- Parts a 200 mm wafer from the air actuator under it, in clean air that falls from above and must go on falling.
- Datum: the arm's vertical shoulder axis, 175 mm from the host's face. The drawn-in wafer's centre lies 22 mm to the right of it.
- The part lies on a plate 76 mm wide, which reaches from 118 mm behind the axis to 28 mm in front. M3 threads sit 30 mm either side, 50 and 100 mm behind.
- The shoulder's round housing, 38 mm across, rises through the part. The arm is already mounted above it, so the part has to come in from the front.
- A collar on the arm turns 3 mm above the plate.
- Actuator and fittings reach 96 mm right and 68 mm left.
- Nothing may stand more than 310 mm from the host's face.
- It bears only itself and a clipped vacuum tube. Make 60 a year.

Wafer and actuator both have to be covered. The wafer reaches 100 mm before and behind the axis, and 122 mm to the right. A sheet of 272 x 210 mm, centred on the axis, passes it by 5 mm front and back and by 14 mm on the right. Its front edge stands 175 + 105 = 280 mm from the host's face.

- **Slot:** 40 mm wide, from the axis to the rear edge, so the sheet slides in round the 38 mm housing with 1 mm to spare on each side. The plate underneath closes the slot again.
- **Thickness:** 2 mm, which leaves 1 mm under the turning collar.
- **Air:** 192 staggered holes of 8 mm, 15 mm apart, open 192 x 50 = 9,650 mm², about 17 % of the outline. There are none over the plate, where air could not pass.

The part is flat and full of holes, so it is laser-cut, from 5052 sheet, and anodised. No tool has to be paid for.

The part in build123d (millimetres):

```python
"""Shield. The origin is on the shoulder axis, in the sheet's underside; y points to the front and x to the left, so the drawn-in wafer's centre is at x = -22."""

import math
from build123d import *

CLEARANCE = {2.5: 2.9, 3: 3.4, 4: 4.5, 5: 5.5, 6: 6.6}
PLATE_CORNER = 3
UPRIGHT_W = 76
UPRIGHT_TOP = 28
SHIELD_W, SHIELD_H, SHIELD_T, SHIELD_SLOT = 272, 210, 2, 40
VENT_D, VENT_PITCH, VENT_BORDER = 8, 15, 14
SHIELD_SCREWS = [(s, t) for t in (-100, -50) for s in (-30, 30)]
DOWN = (Align.CENTER, Align.CENTER, Align.MAX)
CUT = Mode.SUBTRACT
CENTRE = [(0, 0)]


def on_z(z, spots=CENTRE, way=1):
    return [Location(Plane((x, y, z), x_dir=(1, 0, 0), z_dir=(0, 0, way))) for x, y in spots]


def holes(places, d, depth):
    with Locations(*places):
        Cylinder(d / 2, depth, align=DOWN, mode=CUT)


def vents():
    """Staggered holes that let the clean air fall through the shield; it is blind over the plate on which it lies (UPRIGHT)."""
    rise = VENT_PITCH * math.sin(math.radians(60))
    grid = [((i + j % 2 / 2) * VENT_PITCH, j * rise) for j in range(-10, 11) for i in range(-10, 11)]
    return [(x, y) for x, y in grid if abs(x) <= SHIELD_W / 2 - VENT_BORDER and abs(y) <= SHIELD_H / 2 - VENT_BORDER
            and (abs(x) > UPRIGHT_W / 2 + VENT_D / 2 or y > UPRIGHT_TOP + VENT_D / 2)]


with BuildPart() as part:
    with BuildSketch():
        RectangleRounded(SHIELD_W, SHIELD_H, PLATE_CORNER)
        Circle(SHIELD_SLOT / 2, mode=CUT)
        Rectangle(SHIELD_SLOT, SHIELD_H, align=(Align.CENTER, Align.MAX), mode=CUT)
    extrude(amount=SHIELD_T)
    holes(on_z(SHIELD_T, SHIELD_SCREWS), CLEARANCE[3], SHIELD_T)
    holes(on_z(SHIELD_T, vents()), VENT_D, SHIELD_T)

result = part.part
```
